Design the lower half of the rotating gearbox at the base of an industrial arm. Datum: turning axis, X forward, Y left, Z up, zero 38 mm above the main bearing.

- Main bearing: inner ring, bore 160, top face at −38, twelve M10 screws on 184, first at 15°.
- Bearing cups, entering from above at +6: 110 × 20 on the axis, 42 × 15 at (−103.8, −27.8), 35 × 11.75 at (−144.5, 26.1). A 100 × 7 seal lies under the first.
- Gears above +6: radii 92, 57.3 and 44 on those centres, and 10 at (−139.9, 77.9).
- Lid: closes at +53 and copies your outline, but for an overhang at the motor.
- Oil: stands at +44.
- End stop: a fixed 36 mm buffer, straight ahead at radius 180, from −40 to −16; meet it just past 170° either way.
- Connector box: fixed behind you, up to +45, its wall at radius 222 round the axis. A mark on its top, straight behind, lines up with yours at zero.

Peak drive torque is 1,072 Nm, tilt 2,144 Nm. We need 1,000 a year.

Three gear centres must hold their distances under 1,072 Nm, so the box is a stiff iron casting and the seats of its three cups are bored in one set-up. One sand core forms the gear room. The outline swings within radius 215, so it clears the connector box by 7 mm.

The walls are 20 mm thick or more, which leaves room for nine M10 lid threads, 22 deep. Two 8 mm pins locate the lid. The floor is 8 mm, with bosses below it where the pinion cups sit. A 1 mm relief under each of those cups clears the inner ring and gives a puller its grip.

Underneath, a 159.96 mm spigot, 4 mm deep, centres the main bearing, and its threads run 21 deep.

A rib at the rear, 25 mm wide at its root, reaches down to −32. It overlaps the buffer by 16 mm and meets it at about 170.4° either way. A level port at +44 and a drain at +12.5 take M10 × 1 plugs.

The model, in build123d:

```python
"""Turning frame."""

import math
from collections import defaultdict
from typing import NamedTuple
from build123d import *

class Gear(NamedTuple):
    """Involute teeth of 20 degrees between two levels along Z; a tooth stands on +X. backlash: its thinning, times the module."""
    module: float
    teeth: int
    start: float
    end: float
    shift: float = 0
    backlash: float = 0.02

    @property
    def tip(self):
        return self.module * (self.teeth + 2 + 2 * self.shift)


class Flat(NamedTuple):
    """A face milled from level start to level end over a box; with a corner radius it is a pocket."""
    axis: object
    box: tuple
    start: float
    end: float
    corner: float = 0


class Bore(NamedTuple):
    """Round seats from level start to level end. rough: the hole that is there before; island: a spigot left standing; sunk: a thread leads into it."""
    axis: object
    points: list
    d: float
    start: float
    end: float
    rough: float = 0
    fit: bool = False
    island: float = 0
    sunk: bool = False


class Holes(NamedTuple):
    """Holes from level start to level end: "drill", "tap", "ream", "spot" with a flat floor, or "lead", the cone that leads an O-ring in. fine: a pitch."""
    axis: object
    points: list
    d: float
    start: float
    end: float
    kind: str = "drill"
    through: bool = False
    in_jig: bool = False
    fine: float = 0

    @property
    def pitch(self):
        return self.fine or PITCH.get(self.d, 0)


def polar(radius, angle, about=(0, 0)):
    return about[0] + radius * math.cos(math.radians(angle)), about[1] + radius * math.sin(math.radians(angle))


def circle_of(count, diameter, first=0, about=(0, 0)):
    return [polar(diameter / 2, first + 360 * k / count, about) for k in range(count)]


def centres(a, b):
    return a.module * (a.teeth + b.teeth) / 2


def zero_mark(axis, points, level):
    """Dimples that stand in line across a joint when its axis is at zero, where its turn count is set"""
    return Holes(axis, points, 2.5, level, level - math.copysign(0.8, level), in_jig=True)


CENTRE = [(0, 0)]
DRAFT, STOCK, LEAD_IN = 1.5, 3, 0.5
SLIP = 0.04
GRADED_BACKLASH = 0.01
LEAD_ANGLE = 30
PITCH = {3: 0.5, 4: 0.7, 5: 0.8, 6: 1, 8: 1.25, 10: 1.5, 12: 1.75, 16: 2}
DRILL_POINT, JIG_POINT, TAP_RUN_OUT, LARGEST_DRILL = 140, 118, 2.5, 25  # degrees; pitches drilled past the thread; larger drills are flat
BEARINGS = {"688": (8, 16, 5, 10.6), "698": (8, 19, 6, 11.5), "3000": (10, 26, 12, 15.5), "6803": (17, 26, 5, 19.9), "6903": (17, 30, 7, 21.2),
            "6902": (15, 28, 7, 19.2), "6805": (25, 37, 7, 28.8), "F6805": (25, 37, 7, 28.8), "71811": (55, 72, 9, 61), "71813": (65, 85, 10, 72),
            "6819": (95, 120, 13, 104), "32916": (80, 110, 20, 92), "32004": (20, 42, 15, 30), "30202": (15, 35, 11.75, 24),
            "GEH17": (17, 35, 20, 29), "GE10": (10, 19, 9, 16)}
OUTPUT_SEAL = (80, 100, 7)
OUTPUT_TEETH, OUTPUT_PINION_TEETH = Gear(2.5, 72, 8, 34, -0.3, GRADED_BACKLASH), Gear(2.5, 14, 7, 35, 0.3, GRADED_BACKLASH)
MIDDLE_TEETH, MIDDLE_PINION_TEETH = Gear(1.5, 75, 36, 51, -0.3, GRADED_BACKLASH), Gear(1.5, 15, 35, 52, 0.3, GRADED_BACKLASH)
INPUT_TEETH, MOTOR_PINION_TEETH = Gear(1, 86, 21, 33), Gear(1, 18, 20, 34)
MAIN_STAGES = [(OUTPUT_TEETH, OUTPUT_PINION_TEETH), (MIDDLE_TEETH, MIDDLE_PINION_TEETH), (INPUT_TEETH, MOTOR_PINION_TEETH)]
SHAFT_END = -38
BOSS_END = -28
BLIND_BOSS = -13
BOX_BACK = -2
BOX_FLOOR = 6
BOX_JOINT = 53
PINION_BEARINGS, PINION_BOSSES = ("32004", "30202"), (34, 30)


def shafts_at(*angles):
    """Centres of the output wheel, the two pinion shafts and the motor."""
    places = [(0, 0)]
    for stage, angle in zip(MAIN_STAGES, angles):
        places.append(polar(centres(*stage), angle, places[-1]))
    return places


def blind_seat(axis, points, bearing, start, way, shim=0):
    """A seat for an outer ring, with a relief under the inner ring."""
    _, outside, width, ring = BEARINGS[bearing]
    floor = start + way * (width + shim)
    return [Bore(axis, points, outside, start, floor, fit=True), Bore(axis, points, round((outside + ring) / 2), floor, floor + way)]


def pinion_seats(shafts, start, way, shim=0):
    return [cut for name, centre in zip(PINION_BEARINGS, shafts[1:]) for cut in blind_seat("Z", [centre], name, start, way, shim)]


def pinion_bosses(shafts):
    return [(*centre, radius) for centre, radius in zip(shafts[1:], PINION_BOSSES)]


def housing_seats(shafts):
    return [Bore("Z", CENTRE, 110, BOX_FLOOR, BOX_FLOOR - 20, 90, True), *pinion_seats(shafts, BOX_FLOOR, -1),
            Bore("Z", CENTRE, OUTPUT_SEAL[1], BOX_FLOOR - 20, BOSS_END - STOCK - 1, 88, True)]


RING_BORE = 160
RING_INNER_SCREWS = circle_of(12, 184, 15)
STOP_RADIUS = 180
TURN_SHAFTS = shafts_at(195, 127, 85)
FRAME_ROOM = [(0, 0, 96), (*TURN_SHAFTS[3], 20), (*TURN_SHAFTS[2], 48), (*TURN_SHAFTS[1], 62)]
FRAME_OUTLINE = [(0, 0, 120), (60, 92, 27), (*TURN_SHAFTS[3], 41), (*TURN_SHAFTS[2], 68), (*TURN_SHAFTS[1], 84), (-62, -92, 27), (60, -92, 27)]
TOP_SCREWS = [(105, 28), (105, -28), (84, 68), (84, -68), (-103, -101), (-153, -82), (-189, -23), (-201, 44), (-106, 108)]
TOP_DOWELS, FRAME_THROUGH = [(108, 0), (-173, -54)], TOP_SCREWS[4::2]
FRAME_SIDE = 119
LEVEL_PORT, DRAIN_PORT = (Holes("Y", [point], 10, s * FRAME_SIDE, s * (FRAME_SIDE - 12), "tap", in_jig=True, fine=1) for point, s in (((21, 44), 1), ((-30, 12.5), -1)))
FRAME_CUTS = [Flat("Z", (-220, -125, 125, 125), BOX_JOINT + STOCK, BOX_JOINT), *housing_seats(TURN_SHAFTS),
              Holes("Z", TOP_SCREWS, 10, BOX_JOINT, BOX_JOINT - 22, "tap"), Holes("Z", TOP_DOWELS, 8, BOX_JOINT, BOX_JOINT - 12, "ream"),
              Holes("Z", FRAME_THROUGH, 8.5, BOX_JOINT, BOX_BACK, through=True),
              Bore("Z", CENTRE, 226, SHAFT_END - 4, SHAFT_END, island=RING_BORE - SLIP),
              Holes("Z", RING_INNER_SCREWS, 10, SHAFT_END, SHAFT_END + 21, "tap"),
              *[cut for port in (LEVEL_PORT, DRAIN_PORT) for cut in (port, Holes("Y", port.points, 8, port.end, math.copysign(90, port.end), through=True))],
              zero_mark("X", [(0, 46)], -207.5)]


def spot(axis, point, level):
    """The point at that level along an axis; the other two coordinates keep their order."""
    if isinstance(axis, Plane):
        return axis.from_local_coords((*point, level))
    place = list(point)
    place.insert("XYZ".index(axis), level)
    return Vector(place)


def plane_at(axis, point, level, way=1):
    origin = spot(axis, point, level)
    return Plane(origin, x_dir=spot(axis, (point[0] + 1, point[1]), level) - origin, z_dir=spot(axis, point, level + way) - origin)


def polygon(points, plane=Plane.XY):
    return plane * Face(Wire.make_polygon([(*p, 0) for p in points]))


def outline(circles, grow=0.0, level=0.0):
    """The face inside a string drawn anticlockwise round circles (x, y, r); a negative radius makes a hollow."""
    rounds = [((x, y), r + grow) for x, y, r in circles]
    normals = [math.degrees(math.atan2(b[1] - a[1], b[0] - a[0]) - math.acos((ra - rb) / math.dist(a, b)))
               for (a, ra), (b, rb) in zip(rounds, rounds[1:] + rounds[:1])]
    edges = []
    for k, (centre, r) in enumerate(rounds):
        sweep_angle = (normals[k] - normals[k - 1]) % 360 - (360 if r < 0 else 0)
        arc = [(*polar(r, normals[k - 1] + share * sweep_angle, centre), level) for share in (0, 0.5, 1)]
        following, next_r = rounds[(k + 1) % len(rounds)]
        edges += [Edge.make_three_point_arc(*arc), Edge.make_line(arc[2], (*polar(next_r, normals[k], following), level))]
    return Face(Wire(edges))


def drafted(circles, start, end, edge=0.0, grow=0.0, draft=DRAFT):
    """A cast boss or pocket that narrows by the draft from level start to level end, where its edge is rounded."""
    height, way = abs(end - start), math.copysign(1, end - start)
    loss = height * math.tan(math.radians(draft))
    if len(circles) == 1:
        x, y, r = circles[0]
        solid = Solid.make_cone(r + grow, r + grow - loss, height, plane_at("Z", (x, y), start, way))
    else:
        solid = Solid.make_loft([outline(circles, grow, start).outer_wire(), outline(circles, grow - loss, end).outer_wire()], ruled=True)
    return solid.fillet(edge, solid.edges().filter_by_position(Axis.Z, end - 0.01, end + 0.01)) if edge else solid


def hole_section(cut):
    """Half the section of a hole or bore, as (radius, depth)."""
    r, depth = cut.d / 2, abs(cut.end - cut.start)
    if isinstance(cut, Bore):
        mouth = [(r + LEAD_IN + 0.2, -0.2), (r, LEAD_IN)] if cut.fit and not cut.sunk else [(r, -0.2)]
        return [(cut.island / 2, -0.2), *mouth, (r, depth), (cut.island / 2, depth)]
    if cut.kind == "lead":
        slope = math.tan(math.radians(LEAD_ANGLE))
        return [(0, -0.2), (r + (depth + 0.2) * slope, -0.2), (r - slope, depth + 1), (0, depth + 1)]
    if cut.through or cut.kind == "spot":
        return [(0, -0.2), (r, -0.2), (r, depth + cut.through), (0, depth + cut.through)]
    pilot, beyond = {"tap": (r - cut.pitch / 2, TAP_RUN_OUT * cut.pitch),
                     "ream": (r - (0.03 if cut.d <= 13 or cut.in_jig else 0.25), 1), "drill": (r, 0)}[cut.kind]
    run_out = [(pilot, depth), (pilot, depth + beyond)] if beyond else []
    point = pilot / math.tan(math.radians((JIG_POINT if cut.in_jig else DRILL_POINT) / 2)) if 2 * pilot <= LARGEST_DRILL else 0
    return [(0, -0.2), (r, -0.2), (r, depth), *run_out, (0, depth + beyond + point)]


def machine(cuts):
    """Takes milled faces, bores and holes off the part that is being built."""
    for cut in cuts:
        way = math.copysign(1, cut.end - cut.start)
        if isinstance(cut, Flat):
            u0, v0, u1, v1 = cut.box
            face = Face.make_rect(u1 - u0, v1 - v0, plane_at(cut.axis, ((u0 + u1) / 2, (v0 + v1) / 2), cut.end, -way))
            face = face.fillet_2d(cut.corner, face.vertices()) if cut.corner else face
            extrude(face, abs(cut.end - cut.start) + 0.2, dir=plane_at(cut.axis, (0, 0), 0, -way).z_dir, mode=Mode.SUBTRACT)
        else:
            tool = Solid.revolve(polygon(hole_section(cut), Plane.XZ), 360, Axis.Z)
            add([plane_at(cut.axis, point, cut.start, way) * tool for point in cut.points], mode=Mode.SUBTRACT)


def cored(body, core):
    with BuildPart() as piece:
        add(body)
        add(core, mode=Mode.SUBTRACT)
    return piece.part


def inside_corners(part):
    """The sharp hollow edges of a casting, which its pattern blends."""
    sides = defaultdict(list)
    for face in part.faces():
        for edge in face.edges():
            sides[edge].append(face.normal_at(edge @ 0.5))
    return [edge for edge, normals in sides.items() if len(normals) == 2 and normals[0].get_angle(normals[1]) > 15
            and part.is_inside(edge @ 0.5 + (normals[0] - normals[1]).normalized() * 0.2)]


def frame_body():
    parting = BOX_JOINT + STOCK
    with BuildPart() as piece:
        add(drafted(FRAME_OUTLINE, parting, BOX_BACK, 8))
        add(drafted([(0, 0, 109)], 0, SHAFT_END - 4, 2))
        add(drafted([(0, 0, 73)], SHAFT_END - 4, BOSS_END, 3), mode=Mode.SUBTRACT)
        add(drafted(pinion_bosses(TURN_SHAFTS), 0, BLIND_BOSS, 4))
        add(drafted([(-STOP_RADIUS - 2, 0, 12.5), (-95, 0, 12.5)], 0, -32, 3))  # the rib that meets the end stop's buffer
        fillet(inside_corners(piece.part), 2)
        add(drafted([(0, 0, 47)], BOSS_END, BOX_FLOOR), mode=Mode.SUBTRACT)
    return piece.part


def frame_core():
    return drafted(FRAME_ROOM, BOX_JOINT + STOCK, BOX_FLOOR, 2)


casting = cored(frame_body(), frame_core())
cuts = FRAME_CUTS

with BuildPart() as piece:
    add(casting)
    machine(cuts)

result = piece.part
```
